Two round openings at the back of the gripper's head need housings. A motor's tail, 40 mm across, sticks out 40 mm from one; the other opens on a slip ring, whose leads turn off sideways inside the head. One design should serve both, which makes 24 a year.

Zero is the head's rear face, on the opening's axis. Each opening is 56 mm across and 12 mm deep, and the two axes are 66 mm apart. An M4 set screw enters from the side, 6 mm below the face, and presses inward. At the far end comes a cap, 64 mm across. Its plug is 58.05 mm across and 6 mm long, it is pressed in, and its shoulder must stand 28 mm from the head. The cap is hollow, so it covers the rest of the motor.

Expect rain and knocks, but no steady load.

With axes 66 mm apart, two equal housings can be 64 mm across and still leave a 2 mm gap. That also matches the cap.

I turn the part from aluminium 6061-T6 tube. A spigot of 55.9 mm enters the opening by 11.6 mm. It stops 0.4 mm short of the floor, so the shoulder always closes on the head's face. Bare metal there would let rain in, so the shoulder is bedded in sealant, and threadlocker seals the set screw's hole. The set screw meets the spigot about halfway along, where its wall is nearly 3 mm thick.

The spigot's bore is 50 mm, which leaves 5 mm round the motor's tail. Just outside the head it widens on a cone to 58 mm. The outer wall is then 3 mm thick, and the same bore receives the cap's plug with 0.05 mm of interference.

Both ends are open, so the whole shape is bored and turned with no milling. Paint covers the outside except the spigot, which has only 0.05 mm of room all round and stays bare.

The model, in CadQuery:

```python
"""Head can. Covers the roll motor's tail or the slip ring's leads."""

import cadquery as cq

SEAT_RELIEF = 0.4  # a spigot or tenon stops so far short of its floor, and only the shoulder bears
CAN_D = 64
CAN_SEAT = 56
CAN_SEAT_DEPTH = 12

end = SEAT_RELIEF - CAN_SEAT_DEPTH
seat_radius = (CAN_SEAT - 0.1) / 2
can = (
    cq.Workplane("XZ")
    .polyline(
        [
            (50 / 2, end),
            (seat_radius - 0.5, end),
            (seat_radius, end + 0.5),
            (seat_radius, 0),
            (CAN_D / 2, 0),
            (CAN_D / 2, 28),
            (58 / 2, 28),
            (58 / 2, 6),
            (50 / 2, 2),
        ]
    )
    .close()
    .revolve(360, (0, 0, 0), (0, 1, 0))
)

result = can
```
